- Cross member at the front of a tracked mower's chassis. It ties the two side rails together and is the upper stop of the mowing deck's lift.
- Datum: machine centreline, x to the rear, z up from the floor.
- The rails' webs face each other 572 mm apart. They start at x -450 and reach from z 300 to 352. An 18 mm hole in each, centred on x -408, z 317, must stay free.
- Two crank tails, 8 mm thick with 8 mm nose radius, come down at y ±247 and x -431. They must land at z 345.
- Each tail can press with 1,300 N, when a stump carries half the machine's weight.
- Outdoors, wet; the chassis is welded and then coated.
- 400 a year.

The part has to span 572 mm and offer a flat top at z 345. A rectangular tube in S235 does both with two saw cuts and welds straight to the rails.

The rails leave 33 mm between their front ends and the free hole. A tube 25 wide and 40 high, centred on x -433, ends 3.5 mm short of the hole.

The wall is settled where a tail lands. Its top spans 21 mm between the sides, and the load spreads over about 29 mm of length: 1,300 x 21 / 8 over a section modulus of 19.3 mm³ gives 177 MPa, against a yield of 235. So the wall is 2 mm. This counts on both tails landing together. Bending of the whole tube is far lower: 1,300 N x 39 mm / 2,390 mm³ = 21 MPa.

Both ends are closed by the rails, so a 4 mm hole in the underside lets gas out during welding and water out later.

CAD program (CadQuery, mm):

```python
"""Front tube. Its origin is its own middle, which lies at x -433, z 325 on the machine's centreline; z is up."""

import cadquery as cq

PLATE_T = 4
OUTER_Y = 310
INNER_Y = OUTER_Y - PLATE_T
RAIL_W = 20
RAIL_Y = INNER_Y - RAIL_W
FRONT_TUBE = (25, 40)
TUBE_WALL, VENT_D = 2, 4

size = FRONT_TUBE
half = RAIL_Y

bore = (
    cq.Workplane("XY")
    .box(size[0] - 2 * TUBE_WALL, 2 * half, size[1] - 2 * TUBE_WALL)
    .edges("|Y")
    .fillet(TUBE_WALL)
)
vent = (
    cq.Workplane("XY", origin=(0, 0, -size[1] / 2))
    .circle(VENT_D / 2)
    .extrude(2 * TUBE_WALL, both=True)
)

tube = (
    cq.Workplane("XY")
    .box(size[0], 2 * half, size[1])
    .edges("|Y")
    .fillet(2 * TUBE_WALL)
    .cut(bore)
    .cut(vent)
)

result = tube
```
